Servo motor shaft, 12,000 a year, 6000 rpm. Stations run from the mounting face, output end positive.

- Output: 12 h6, hub shoulder at 8, tip at 30; keyway 4 N9 × 2.5 deep × 20, open at the tip; M4 end thread
- Land of 14 for an optional lip seal, 14 × 24 × 6, stations 1 to 7; as sold, none is fitted
- Front bearing, bore 15: −2 to −11, held both ways; snap ring groove 14.4 × 1.1
- Two rotor cores, bore 16 H7: −20 to −58, with brass rings, bore 15.95 and 2.5 thick, pressed on before and behind
- Core keys 3 × 3 × 10, 1.8 deep, centred at −29.5 and −48.5, the second turned 187.5° from the first
- Rear bearing, bore 10: −64.5 to −72.5
- Encoder hub, bore 9.525, to −94, locked by set screws at any angle

Loads: 196 N across at 20, 68 N inward, 3.05 N m.

Everything must slide on from one end or the other, so the shaft is thickest at a collar of 19 and steps down both ways. The collar runs from −11 to −17.5: the front bearing's inner ring stops on one side, the first brass ring on the other.

I turn it from C45 bar, mill the keyways, induction-harden the seal land and grind the land and the seats between 60° centres in both ends, so that they run true to each other.

- Bearing journals are 15.01 and 10.01 js5, for a light press.
- The core seat is 15.98 js5, a slip fit for bonding.
- The encoder stub is plain, 9.5 h6, so its hub locks at any angle.
- An undercut, 11.7 × 0.9, at the output shoulder lets a hub seat squarely.
- The seal land is induction-hardened to at least 55 HRC before it is ground. At 6000 rpm it runs at π × 0.014 × 100 = 4.4 m/s, and above 4 m/s a lip needs about 55 HRC; plain C45 bar has under 25 and would soon be grooved. Every shaft gets this, as a seal may be added once the motor is built, when it is too late to harden the land.

Bending at that undercut is 196 × 12 / 157 = 15 MPa, and peak torque adds about 10 MPa of shear. Both are small for C45; the neighbours' bores set the diameters, not strength.

The part in build123d (millimetres):

```python
"""Shaft."""

import math
from functools import cache
from build123d import *

SEAL_FLOOR_Z = 1
THREADS = {2: (0.4, 1.6, 2.4), 3: (0.5, 2.5, 3.4), 4: (0.7, 3.3, 4.5)}
TAP_DEPTH = {2: 5.2, 3: 6, 4: 8}
DRILL_DEPTH = {2: 6.5, 3: 7.5, 4: 11}
LEAD_IN = 0.3
FRONT_BEARING = (15, 32, 9, 20.4)  # 6002
REAR_BEARING = (10, 26, 8, 15.1)  # 6000
FRONT_SEAT_Z = -2
PLATE_Z = FRONT_SEAT_Z - FRONT_BEARING[2]
REAR_BEARING_Z = -64.5
WAVE_H = 1.4
WAVE_Z = REAR_BEARING_Z - REAR_BEARING[2] - WAVE_H
SHAFT_D = 12
SHAFT_TIP_Z = 30
SHAFT_END_CHAMFER = 0.5
SHOULDER_Z = 8  # a hub that is pushed home on it runs 1 mm clear of the front shield, whose boss ends at station 7
UNDERCUT_D, UNDERCUT_W = 11.7, 0.9
SEAL_LAND_D = 14  # induction-hardened to at least 55 HRC, then ground
KEY_W, KEY_DEPTH, KEY_L = 4, 2.5, 20
JOURNAL_OVER = 0.01  # about m5
JOURNAL_Z = 0.3
CLIP_GROOVE_D, CLIP_GROOVE_W = 14.4, 1.1
COLLAR_D = 19
ROTOR_BORE, ROTOR_SEAT_PLAY = 16, 0.02  # the cores slide on over their keys and are bonded
ROTOR_SEAT_D = ROTOR_BORE - ROTOR_SEAT_PLAY
CORE_KEY = 3
CORE_KEY_L = 10
CORE_KEY_DEPTH = 1.8
REAR_SHOULDER_D = 13
STUB_D, STUB_END_Z = 9.5, -94
CENTRE_D, TIP_SINK_D = 3, 4.6  # the 60 degree centres in its two ends
CENTRE_DEPTH = CENTRE_D / 2 / math.tan(math.radians(30))
STACK_L = 38
STACK_FRONT_Z = -20
STACK_REAR_Z = STACK_FRONT_Z - STACK_L
ROTOR_CORE_L = STACK_L / 2
SKEW = 7.5
ROTOR_ROWS = [(STACK_FRONT_Z - (k + 0.5) * ROTOR_CORE_L, k * (180 + SKEW)) for k in range(2)]  # each core's middle, and the angle of its key
RING_T = 2.5
DOWN = (Align.CENTER, Align.CENTER, Align.MAX)


def slope(degrees):
    return math.tan(math.radians(degrees))


def outline(points, plane=Plane.XY):
    """A closed sketch through the points; a third number rounds that corner."""
    with BuildSketch(plane) as sketch:
        Polygon(*[p[:2] for p in points], align=None)
        for p in points:
            if len(p) > 2:
                fillet(sketch.vertices().sort_by_distance((p[0], p[1], 0))[0], p[2])
    return sketch.sketch


def half_section(points):
    """The sketch (radius, z) of a piece or a cut that is revolved about z."""
    return outline(points, Plane.XZ)


def tapped_hole(size, tapped, drilled):
    """The section of a tapped hole that goes down from z = 0: blind with its drill's point, or through if it is tapped as deep as it is drilled."""
    core = THREADS[size][1] / 2
    tip = [(core, -tapped), (core, -drilled), (0, -drilled - core / slope(59))] if drilled > tapped else [(0, -tapped)]
    return half_section([(0, 0), (size / 2, 0), (size / 2, -tapped), *tip])


@cache
def tap(size, tapped=None, drilled=None):
    with BuildPart() as hole:
        revolve(tapped_hole(size, tapped or TAP_DEPTH[size], drilled or tapped or DRILL_DEPTH[size]), Axis.Z)
    return hole.part


def shaft_outline():
    """(radius, station) from the tip to the collar, and from the rear end to the collar."""
    out, land, journal = SHAFT_D / 2, SEAL_LAND_D / 2, (FRONT_BEARING[0] + JOURNAL_OVER) / 2
    collar, seat, shoulder = COLLAR_D / 2, ROTOR_SEAT_D / 2, REAR_SHOULDER_D / 2
    rear_journal, stub = (REAR_BEARING[0] + JOURNAL_OVER) / 2, STUB_D / 2
    collar_end, seat_end, journal_end, c = STACK_FRONT_Z + RING_T, STACK_REAR_Z - RING_T - 1, WAVE_Z + 0.5, LEAD_IN
    front = [(out - SHAFT_END_CHAMFER, SHAFT_TIP_Z), (out, SHAFT_TIP_Z - SHAFT_END_CHAMFER), (out, SHOULDER_Z), (land - c, SHOULDER_Z), (land, SHOULDER_Z - c), (land, SEAL_FLOOR_Z + c),
             (journal, JOURNAL_Z), (journal, PLATE_Z), (collar, PLATE_Z)]
    rear = [(stub - c, STUB_END_Z), (stub, STUB_END_Z + c), (stub, journal_end), (rear_journal, journal_end + 0.6), (rear_journal, REAR_BEARING_Z), (shoulder, REAR_BEARING_Z), (shoulder, seat_end),
            (seat - c, seat_end), (seat, seat_end + 0.8), (seat, collar_end), (collar, collar_end)]
    return front, rear


def core_key_place(z, turn):
    """The middle of the floor of a core's keyway in the shaft, with x along the shaft."""
    return Location((0, 0, z), (0, 0, turn)) * Location((ROTOR_SEAT_D / 2 - CORE_KEY_DEPTH, 0, 0), (0, 90, 0))


@cache
def make_shaft():
    front, rear = shaft_outline()
    with BuildPart() as shaft:
        revolve(half_section([(0, SHAFT_TIP_Z), *front, *rear[::-1], (CENTRE_D / 2, STUB_END_Z), (0, STUB_END_Z + CENTRE_DEPTH)]), Axis.Z)
        for root, z, width in ((UNDERCUT_D, SHOULDER_Z, UNDERCUT_W), (CLIP_GROOVE_D, FRONT_SEAT_Z, CLIP_GROOVE_W)):
            with Locations((0, 0, z)):
                add(tube(COLLAR_D, root, width), mode=Mode.SUBTRACT)
        with Locations((0, 0, SHAFT_TIP_Z)):
            add(tap(4), mode=Mode.SUBTRACT)
            Cone(0, TIP_SINK_D / 2, TIP_SINK_D / 2 / slope(30), align=DOWN, mode=Mode.SUBTRACT)
        with BuildSketch(Plane.YZ.offset(SHAFT_D / 2 - KEY_DEPTH)):  # keyway, open at the tip
            with Locations((0, SHAFT_TIP_Z)):
                SlotOverall(2 * KEY_L, KEY_W, rotation=90)
        extrude(amount=KEY_DEPTH + 1, mode=Mode.SUBTRACT)
        with BuildSketch(*[core_key_place(*row) for row in ROTOR_ROWS]):
            SlotOverall(CORE_KEY_L, CORE_KEY)
        extrude(amount=CORE_KEY, mode=Mode.SUBTRACT)
    return shaft.part


def tube(outside, inside, length):
    with BuildPart() as ring:
        with BuildSketch():
            Circle(outside / 2)
            Circle(inside / 2, mode=Mode.SUBTRACT)
        extrude(amount=length)
    return ring.part


result = make_shaft()
```
